- One a kit, 1,000 kits a year: the lower deck of a 1.2 kg quadcopter, which carries its electronics.
- Measure from the centreline, midway between front and rear rotors, nose toward −y; mirror every place to −x.
- Eight arm tabs, 10.02 × 3 mm and 1.85 mm high, enter from above and pull lengthwise with 35 N: (26.73, −95.94) at −0.25°; (43.41, −37.76) at −31.75°; (38.49, 24.00) at 41.25°; (12.43, 78.63) at 9.75°.
- Standoffs, M3: (29.5, −88.6), (41.8, −46), (35.4, 32.3), (16, 88.6).
- Camera cage, M2: (13.5, −144.2), (13.5, −136); its front step is at y = −148.5.
- Three stacks of boards up to 40 mm square, each on 30.5 mm (M3), 25.5 or 20 mm (M2) squares. Bare solder joints face the deck.
- The middle stack holds a gyroscope on its own grommets; the deck's flexing must not strain it.
- Light and cheap.

Solder joints sit just above this deck, so it should not conduct. Phenolic laminate, 2 mm thick, insulates, is cheap and just covers the tabs' height. Drilling and routing make every feature from the sheet.

The three board places lie at y = −60, −11 and 40. The closest pair is 49 mm apart, which leaves 9 mm between 40 mm boards. Each place has all three hole squares, 3.2 mm for M3 and 2.2 mm for M2, so any board fits anywhere.

Round the middle place, four curved slits 1.8 mm wide leave each 30.5 mm corner hole on its own leaf. When the arms flex the deck, the leaves follow less of it. They are too stiff to damp vibration; that stays with the grommets.

The tab slots are 10 mm long, a 0.02 mm press on the tab in the direction of the 35 N. They are 3.1 mm wide, with corner reliefs and a 0.4 mm lead-in on top. Windows save mass, and a cross brace stays under the front and rear boards.

The model, in CadQuery:

```python
"""Bottom plate."""

import math
import cadquery as cq

PLATE_T = 2
STRUT_T = 3
TAB_PLAY = 0.1  # a slot is this much wider than the strut's sheet
SLOT_W = STRUT_T + TAB_PLAY
SLOT_LEAD = 0.4  # chamfer on the flanks of the tab slots, on the top face
CORNER_R = 0.8  # smallest inside corner of a routed piece
M3_CLEAR = 3.2
M2_CLEAR = 2.2
FRONT_ARM = ((131.5, -94.5), -16)
REAR_ARM = ((116, 94.5), 25.5)
STRUT_SPREAD = 31.5  # between the two struts of an arm
STRUT_APEX = 7  # their centre lines cross this far beyond the rotor axis
TIP_TO_APEX = 26.5
STRUT_SPAN = 85  # to the middle of the tip tab
ROOT_TAB = 10
NOSE_Y = -148.3
NOSE = [(0, -143.2, 21), (10.8, NOSE_Y, 2), (16.5, NOSE_Y, 1), (21, -137, 8), (19.2, -123, 78), (21.7, -106.5, 2.5), (37, -105, 2.5)]
MIDDLE_LOBE = [(45.3, -55.3, 2.5), (56.8, -36.5, 2.5)]
REAR_LOBE = [(51.5, 25.3, 2.5), (37.7, 41, 2.5)]
TAIL = [(20.8, 95.4, 6), (0, 91, 55)]
BOTTOM_HALF = [
    *NOSE, (37, -83, 2.5), (25, -81.7, 3), (22.3, -66, 60), (22.5, -45, 4.5), *MIDDLE_LOBE, (33, -18.5, 23), (33, 4.5, 23),
    *REAR_LOBE, (24, 33, 2.5), (21.7, 55, 150), (23.6, 75, 40), *TAIL,
]
TAIL_POST_PITCH = 32
BODY_POSTS = [(29.5, -88.6), (41.8, -46), (35.4, 32.3), (TAIL_POST_PITCH / 2, 88.6)]
NOSE_WINDOW = [(6.6, -131.5, 2), (6.8, -120, 60), (8.4, -104.7, 2.5)]
BOARD_PATTERNS = [(30.5, M3_CLEAR), (25.5, M2_CLEAR), (20, M2_CLEAR)]  # standard flight stack squares
FRONT_BAY_Y, STACK_Y, REAR_BAY_Y = -60, -11, 40
BOTTOM_CENTRE_WINDOWS = [
    [(13, -80.5, 1), (0, -68.3, 1)],
    [(0, -51.7, 1), (13, -39.3, 1)],
    [(11.5, 20.5, 1), (0, 31.5, 1)],
    [(0, 48.5, 1), (12, 59.5, 2), (12.7, 69.5, 2)],
]
BRACE_WINDOW = [(8.3, 0, 1), (16, -7.5, 1), (16, 7.5, 1)]  # beside each bay's cross brace
SLIT_W, SLIT_R, SLIT_END = 1.8, 5, (7.7, 18.3)  # round each corner of the stack
CHEEK_X = 13.5
CAGE_SCREW_YS = (-144.2, -136)


def mirrored(half):
    """The whole list of corners or places from its +x half."""
    return [*half, *((-x, *rest) for x, *rest in reversed(half) if x)]


def rounded(corners):
    """A polygon from corners (x, y, radius)."""
    arcs = []
    for i, (x, y, radius) in enumerate(corners):
        corner = cq.Vector(x, y)
        back = (cq.Vector(*corners[i - 1][:2]) - corner).normalized()
        ahead = (cq.Vector(*corners[(i + 1) % len(corners)][:2]) - corner).normalized()
        half_angle = back.getAngle(ahead) / 2
        setback = radius / math.tan(half_angle)
        middle = corner + (back + ahead).normalized() * (radius / math.sin(half_angle) - radius)
        arcs.append((corner + back * setback, middle, corner + ahead * setback))
    last = arcs[-1][2]
    outline = cq.Workplane("XY").moveTo(last.x, last.y)
    for start, middle, end in arcs:
        outline = outline.lineTo(start.x, start.y).threePointArc(middle, end)
    return outline.close()


def tab_slot(tab):
    """The slot for a strut's tab, with a round relief in each corner."""
    x, y = tab / 2, SLOT_W / 2
    relief_x, inner_x = x - CORNER_R, x - 2 * CORNER_R
    return (
        cq.Workplane("XY")
        .moveTo(x, -y)
        .lineTo(x, y)
        .threePointArc((relief_x, y + CORNER_R), (inner_x, y))
        .lineTo(-inner_x, y)
        .threePointArc((-relief_x, y + CORNER_R), (-x, y))
        .lineTo(-x, -y)
        .threePointArc((-relief_x, -y - CORNER_R), (-inner_x, -y))
        .lineTo(inner_x, -y)
        .threePointArc((relief_x, -y - CORNER_R), (x, -y))
        .close()
        .extrude(PLATE_T)
    )


def slot_mouth():
    """The lead-in of a tab slot, from relief to relief."""
    half = [(SLOT_W / 2 - SLOT_LEAD, PLATE_T - 2 * SLOT_LEAD), (SLOT_W / 2 + SLOT_LEAD, PLATE_T)]
    return cq.Workplane("YZ").polyline(mirrored(half)).close().extrude(ROOT_TAB / 2 - CORNER_R, both=True)


def place(x, y=0, angle=0):
    return cq.Location((x, y, 0), (0, 0, 1), angle)


def arm_place(arm, side):
    (x, y), angle = arm
    return place(side * x, y, angle if side > 0 else 180 - angle)


ARMS = [arm_place(arm, side) for arm in (FRONT_ARM, REAR_ARM) for side in (1, -1)]
TIPS = [place(STRUT_APEX, 0, hand * STRUT_SPREAD / 2) * place(-TIP_TO_APEX) for hand in (1, -1)]
ROOTS = [arm * tip * place(-STRUT_SPAN) for arm in ARMS for tip in TIPS]
CAGE_SCREWS = mirrored([(CHEEK_X, y) for y in CAGE_SCREW_YS])


def isolator_slit():
    """Curls round one corner screw of the flight stack, so that the screw stands on a leaf."""
    corner = cq.Vector(1, 1) * (BOARD_PATTERNS[0][0] / 2)
    start = cq.Vector(*SLIT_END)
    reach = start - corner
    angle = math.atan2(reach.y, reach.x) - math.acos(SLIT_R / reach.Length)
    outward = cq.Vector(math.cos(angle), math.sin(angle))
    touch = corner + outward * SLIT_R
    diagonal = corner.normalized()
    half = SLIT_W / 2
    cap = start + (start - touch).normalized() * half
    outer_start, outer_touch = start + outward * half, touch + outward * half
    inner_start, inner_touch = start - outward * half, touch - outward * half
    return (
        cq.Workplane("XY")
        .moveTo(outer_start.x, outer_start.y)
        .lineTo(outer_touch.x, outer_touch.y)
        .threePointArc(corner + diagonal * (SLIT_R + half), (outer_touch.y, outer_touch.x))
        .lineTo(outer_start.y, outer_start.x)
        .threePointArc((cap.y, cap.x), (inner_start.y, inner_start.x))
        .lineTo(inner_touch.y, inner_touch.x)
        .threePointArc(corner + diagonal * (SLIT_R - half), inner_touch)
        .lineTo(inner_start.x, inner_start.y)
        .threePointArc(cap, outer_start)
        .close()
        .extrude(PLATE_T)
    )


brace_windows = [
    [(side * x, bay_y + y, radius) for x, y, radius in BRACE_WINDOW]
    for bay_y in (FRONT_BAY_Y, REAR_BAY_Y)
    for side in (1, -1)
]
centre_windows = [mirrored(corners) for corners in (NOSE_WINDOW, *BOTTOM_CENTRE_WINDOWS)]

plate = rounded(mirrored(BOTTOM_HALF)).extrude(PLATE_T)
for corners in centre_windows + brace_windows:
    plate = plate.cut(rounded(corners).extrude(PLATE_T))

slit = isolator_slit()
for turn in (0, 90, 180, 270):
    plate = plate.cut(slit.rotate((0, 0, 0), (0, 0, 1), turn).translate((0, STACK_Y, 0)))

slot = tab_slot(ROOT_TAB).val()
mouth = slot_mouth().val()
for root in ROOTS:
    plate = plate.cut(cq.Workplane(obj=slot.moved(root)))
    plate = plate.cut(cq.Workplane(obj=mouth.moved(root)))

plate = (
    plate.faces(">Z")
    .workplane(origin=(0, 0, PLATE_T))
    .pushPoints(mirrored(BODY_POSTS))
    .hole(M3_CLEAR)
    .pushPoints(CAGE_SCREWS)
    .hole(M2_CLEAR)
)
for square, hole in BOARD_PATTERNS:
    for y in (FRONT_BAY_Y, STACK_Y, REAR_BAY_Y):
        plate = plate.faces(">Z").workplane(origin=(0, y, PLATE_T)).rarray(square, square, 2, 2).hole(hole)

result = plate
```
